Two small cushions support the lower back of a patient in a walking frame, one on each side of the spine. We need the filling for them, 160 pieces a year.

The sewn cover is 76 mm wide, 96 mm high and 17 mm deep outside, with corners of 20 mm radius in plan. Its front edge is rounded to 12 mm. The cloth is 1 mm thick, and a flat lining is sewn across the back once the filling is in.

Patients weigh up to 100 kg and lean against the cushions for up to an hour at a time. The filling should keep the cover taut, with no hard edge to be felt through it. It must not wander inside, and the whole cushion is washed.

A cushion this small doesn't justify moulded foam, so I cut a flat block from sheet and let the cover round it.

The block is 16 mm thick: the cover's 17 mm less its cloth. It therefore reaches from the lining to the front and keeps the cloth taut.

In plan it is 64 × 84 mm with 14 mm corners, 6 mm inside the cover's outline all round. A block of full size would bunch up in the cover's rounded edge. At this size the square front edge is pressed back by nearly 2 mm, which softens it and holds the block in the middle. Glue to the cover keeps it there in use and in the wash.

Both faces are flat and the outline is symmetrical, so one piece serves either side of the spine and can't be put in the wrong way round.

The part in CadQuery (millimetres):

```python
"""Lumbar pad foam."""

import cadquery as cq

PAD_T = 20
CLOTH = 1
FASTENER_T, LINING = 2.5, 0.5
PAD_LIFT = FASTENER_T + LINING

CUSHION_H = PAD_T - PAD_LIFT
height, r = CUSHION_H, 12  # height, edge radius
inset = r / 2

result = (
    cq.Workplane("XY")
    .rect(2 * (38 - inset), 2 * (48 - inset))
    .extrude(height - CLOTH)
    .edges("|Z")
    .fillet(20 - inset)
)
```
